Please design the rear right foot of a desktop laser engraver; it also carries the controller. Datum is the side rail's axis, x inward along the rear rail, y up, in mm.

- The side rail's end has an M5 thread at (0, 0). The rear rail starts at x 10, is 20 high and takes M5 slot nuts along y 0.
- The table is at y -50. A rubber pad, 18 × 5 × 4, goes underneath.
- The board stands 15 behind, with M3 holes at (15, -43), (15, -16), (69, -16), (104, -43) and (104, -16).
- Reached from outside: USB (79, -16.5); power jack, M8 × 1 (95, -40.5); rocker switch, 19 × 12.7 (101, -27.5), which grips 3 at most.
- The antenna at (76, -40) needs a gap in any metal.
- The loom leaves toward -x at y -29.5; no pull may reach its plug.

The corner carries 15 N and plugs push with 35 N. Indoor use, 2,000 a year.

This piece is a leg and a connector panel in one, so I make it a flat plate. It is laser-cut from 5 mm 5052 aluminium, which needs no tooling for so many openings. Five millimetres gives the M3 screws ten turns of thread and the jack five, and matches the pad's width.

The plate runs from x -10 to 120. Three M5 holes at x 0, 23 and 105 tie it to both rails. Its sole ends 1 mm above the table, and a notch 3 mm deep holds the pad, which stands 1 mm proud.

The switch can't grip 5 mm, so a pocket of 25 × 10 mm behind it leaves 2.5 mm. The fifth board screw, 10 mm from the USB socket, takes the plug's push. The antenna has a 16 × 8 mm window.

An ear reaches 19 mm outward at the loom's height. Two holes 14 mm apart take a cable tie, so a pull ends there. Threads and tie holes are made in a jig after cutting, and the switch's pocket is milled there too, since the laser only cuts right through.

The part in build123d (millimetres):

```python
"""Controller foot."""

from build123d import *

RAIL = 20
PLATE = 5
FRAME_WIDTH = 500
FRAME_TOP = 60
SIDE_X = (FRAME_WIDTH - RAIL) / 2
RAIL_Z = FRAME_TOP - RAIL / 2
FOOT_SCREW_PITCH = 23
PAD_LENGTH, PAD_HEIGHT, PAD_PROUD = 18, 4, 1
FOOT_HEIGHT = FRAME_TOP - PAD_PROUD
CONTROL_FOOT_WIDTH, CONTROL_SCREW_PITCH = 130, 105
LOOM_EAR, LOOM_EAR_TIE, LOOM_EAR_HOLES = (19, 25), 13, 14  # the loom is tied to this ear of the controller's foot, so that its plug takes no pull
CLEAR_M3 = 3.4
CLEAR_M5 = 5.5
CONTROLLER_AT = (239, 3)
COVER_HOLES, USB_POST_AT = ((14, 4), (14, 31), (103, 4), (103, 31)), (68, 31)  # the fifth post takes the USB plug's push
CONTROLLER_HOLES = (*COVER_HOLES, USB_POST_AT)
LOOM_SOCKET_AT, USB_AT, ANTENNA_AT, STOP_AT, JACK_AT = (9, 17.5), (78, 30.5), (75, 7), (100, 19.5), (94, 6.5)
USB_OPENING = (13, 9)
ANTENNA_OPENING = (16, 8)
STOP_OPENING = (19, 12.7)
JACK_THREAD = 8
STOP_POCKET, STOP_POCKET_CORNER, STOP_PANEL = (25, 10), 3, 2.5  # the rocker switch's wings grip a panel of 3 at most


def rounded_outline(corners):
    """A closed outline through (x, y, corner radius)."""
    with BuildSketch() as sketch:
        with BuildLine():
            Polyline([c[:2] for c in corners], close=True)
        make_face()
        for x, y, radius in corners:
            if radius:
                fillet(sketch.vertices().sort_by_distance((x, y, 0))[0], radius)
    return sketch.sketch


def sole(middle):
    """The corners of the notch that takes a rubber pad. A foot's origin is on the side rail's axis."""
    floor = RAIL / 2 - FOOT_HEIGHT
    roof = floor + PAD_HEIGHT - PAD_PROUD
    return [(middle - PAD_LENGTH / 2, floor, 0), (middle - PAD_LENGTH / 2, roof, 0), (middle + PAD_LENGTH / 2, roof, 0), (middle + PAD_LENGTH / 2, floor, 0)]


CONTROL_PAD_X = 1


def on_control_foot(u, v):
    """Where a point of the controller board lies on its foot."""
    return SIDE_X - CONTROLLER_AT[0] + u, CONTROLLER_AT[1] - RAIL_Z + v


LOOM_LEVEL = on_control_foot(*LOOM_SOCKET_AT)[1]
LOOM_TIE_HOLES = [(-RAIL / 2 - LOOM_EAR_TIE, LOOM_LEVEL + s * LOOM_EAR_HOLES / 2) for s in (-1, 1)]

edge, floor = -RAIL / 2, RAIL / 2 - FOOT_HEIGHT
tip, high, low = edge - LOOM_EAR[0], LOOM_LEVEL + LOOM_EAR[1] / 2, LOOM_LEVEL - LOOM_EAR[1] / 2
with BuildPart() as foot:
    extrude(rounded_outline([(edge, RAIL / 2, 1), (edge, high, 2.5), (tip, high, 3), (tip, low, 3), (edge, low, 2.5), (edge, floor, 2), *sole(CONTROL_PAD_X),
                             (edge + CONTROL_FOOT_WIDTH, floor, 2), (edge + CONTROL_FOOT_WIDTH, RAIL / 2, 1)]), PLATE)
    with BuildSketch():
        with Locations(LOOM_TIE_HOLES):
            Circle(CLEAR_M3 / 2)
        with Locations((0, 0), (FOOT_SCREW_PITCH, 0), (CONTROL_SCREW_PITCH, 0)):
            Circle(CLEAR_M5 / 2)
        with Locations([on_control_foot(*hole) for hole in CONTROLLER_HOLES]):
            Circle(3 / 2)  # M3
        with Locations(on_control_foot(*JACK_AT)):
            Circle(JACK_THREAD / 2)  # M8 x 1 for the 5.5 x 2.1 jack
        with Locations(on_control_foot(*STOP_AT)):
            Rectangle(*STOP_OPENING)
        for at, size in ((USB_AT, USB_OPENING), (ANTENNA_AT, ANTENNA_OPENING)):
            with Locations(on_control_foot(*at)):
                RectangleRounded(*size, 2.5)
    extrude(amount=PLATE, mode=Mode.SUBTRACT)
    with BuildSketch():
        with Locations(on_control_foot(*STOP_AT)):
            RectangleRounded(*STOP_POCKET, STOP_POCKET_CORNER)
    extrude(amount=PLATE - STOP_PANEL, mode=Mode.SUBTRACT)

result = foot.part
```
